A llama-shaped ride-on robot can be pulled over by a child at its neck. Inside each soft leg, this part catches it once it leans.

Datum: a corner post's axis (y = 0, outward positive) and the ground (z = 0).
- The post is a 30 mm square tube with M8 threads in its end face, at z = 222, 262 and 302.
- The tip that meets the ground: y = 151, z = 55.
- The body's end wall fills the space up to y = 19, but for a window from y = -18 outward, z = 200 to 325.
- The leg's pocket reaches y = 104, and y = 154 below z = 88. It is 21 mm deep from the post's face, bolt heads included.
- Load: 620 N upward, 8 mm inside the tip. Bumps from front or rear must not wreck the post: it should give by centimetres and spring back.
- Outdoors, wet grass.
- Make 20 a year.

Stiff sideways and springy fore and aft: that calls for a flat plate on edge to the load, in a material that bends far. I mill it from 12 mm cast nylon, which also needs no coating. A steel plate would pass a bump on to the post.

The outline follows the room. A root with three 9 mm holes lies on the post, in the wall's window. A shank 76 mm wide runs down outside the wall, 4 mm clear of it. A toe 32 mm high reaches 52 mm further out. At the toe's root the load bends with 620 N × 44 mm = 27 Nm, or 13 MPa; wet nylon yields at about three times that. The outer bolts are 80 mm apart and take 620 × 143 / 80 = 1,100 N each.

All corners are rounded to 8 mm, which relieves the inner one above the toe and suits the cutter.

The part in CadQuery (millimetres):

```python
"""Leg strut, drawn flat. x is the brief's y + 261, as it counts from the robot's middle; y is the height above the ground; z = 0 lies on the post's face."""

import cadquery as cq

CLEAR = {3: 3.2, 4: 4.5, 5: 5.5, 6: 6.6, 8: 9}  # clearance holes
BOX_W = 560
SKIRT_Z = 55
PANEL_T = 4
ROOM_Y = BOX_W / 2 - PANEL_T
CORNER_TUBE = 30
STRUT_T = 12
STRUT_R = 8
STRUT_BOLTS_Z = (222, 262, 302)
ROOT_Y, ROOT_LOW, ROOT_HIGH = ROOM_Y - CORNER_TUBE, 205, 320
SHANK_IN, SHANK_OUT, SHOULDER_Y, KNEE_Z, HEEL_Y, TOE_Y, TOE_H = 284, 360, 295, 150, 325, 412, 32
STRUT = [(ROOT_Y, ROOT_LOW), (ROOT_Y, ROOT_HIGH), (SHOULDER_Y, ROOT_HIGH), (SHANK_OUT, ROOT_LOW), (SHANK_OUT, SKIRT_Z + TOE_H), (TOE_Y, SKIRT_Z + TOE_H),
         (TOE_Y, SKIRT_Z), (HEEL_Y, SKIRT_Z), (SHANK_IN, KNEE_Z), (SHANK_IN, ROOT_LOW)]

CORNER_Y = ROOM_Y - CORNER_TUBE / 2
STRUT_HOLES = [(CORNER_Y, z) for z in STRUT_BOLTS_Z]

strut = (
    cq.Workplane("XY")
    .polyline(STRUT)
    .close()
    .extrude(STRUT_T)
    .edges("|Z")
    .fillet(STRUT_R)
)
holes = cq.Workplane("XY").pushPoints(STRUT_HOLES).circle(CLEAR[8] / 2).extrude(STRUT_T)

result = strut.cut(holes)
```
